- Lid over the service hatch on the sloping back of a robot's turret. Behind it are cable plugs and the screws that hold the turret.
- Datum: middle of the hatch opening, on its flat seat, which slopes at 45°.
- Opening: 105 along the slope, 58 across. The seat runs all round it, at least 12 wide at the ends and 9 at the sides.
- M3 threads, 7 deep, at ±32 along and ±33 across.
- Two lifting-eye bosses rise beside the hatch, 44 to either side of the middle.
- Comes off at every service; takes the push of a hand.
- IP40, indoors; 1,000 a year.

What the hatch needs is a light lid that covers the seat and sinks its screw heads. ABS, injection moulded in a two-plate mould, gives the shape and the colour in one step.

It is a tray of 130 × 76 mm. It laps the opening by 12.7 mm at the ends and 9 at the sides, and stays 6 mm clear of the lifting-eye bosses. The skin is 2 mm, the sides taper by 3°, and the corners are rounded at 22 mm.

The height of 5 mm comes from the screws. A button head of 1.65 mm on a 2.5 mm floor ends at 4.15 mm, just below the surface; a cap head of 3 mm would stand out. Bosses of Ø10 round the four screws bear on the seat. The gate sits at the lower end, clear of the rim that seals.

The model, in CadQuery:

```python
"""Hatch cover. It lies on the seat at z = 0, with z outward and x up the slope; the middle of the opening is at x = -51, y = 0."""

import math
import cadquery as cq

SHOULDER_X = 75
SKIN = 2
HATCH_SLOPE = 45
HATCH_R = 72
HATCH_X = (-58, 34)
HATCH_W = 76
HATCH_H = 5

HATCH_AT_X = SHOULDER_X - HATCH_R * math.sin(math.radians(HATCH_SLOPE))
WELL_D, WELL_HOLE, WELL_FLOOR, BOSS_D = 6.4, 3.6, 2.5, 10


def columns(rows):
    """A round body along z through rows (z, radius), at each screw."""
    points = [(0, rows[0][0]), *[(r, z) for z, r in rows], (0, rows[-1][0])]
    body = cq.Workplane("XZ").polyline(points).close().revolve(360, (0, 0, 0), (0, 1, 0)).val()
    return (
        cq.Workplane("XY", origin=(-51, 0, 0))
        .rarray(64, HATCH_W - 10, 2, 2)
        .eachpoint(lambda at: body.moved(at))
    )


def tray(inset):
    u0, u1 = ((x - HATCH_AT_X) / math.cos(math.radians(HATCH_SLOPE)) for x in HATCH_X)
    outline = cq.Sketch().rect(u1 - u0 - 2 * inset, HATCH_W - 2 * inset).vertices().fillet(22 - inset)
    return (
        cq.Workplane("XY", origin=((u0 + u1) / 2, 0, -inset / 2))
        .placeSketch(outline)
        .extrude(HATCH_H - inset / 2, taper=3)
        .faces(">Z")
        .edges()
        .fillet(3 - inset)
    )


# Sinks a well for each screw head into the outside, and leaves a boss for it in the room.
wells = columns([(-1, WELL_HOLE / 2), (WELL_FLOOR, WELL_HOLE / 2), (WELL_FLOOR, WELL_D / 2), (50, WELL_D / 2 + 1)])
bosses = columns([(0, BOSS_D / 2), (50, BOSS_D / 2 + 1)])

skin = tray(0).cut(wells)
hollow = tray(SKIN).cut(bosses)

result = skin.cut(hollow)
```
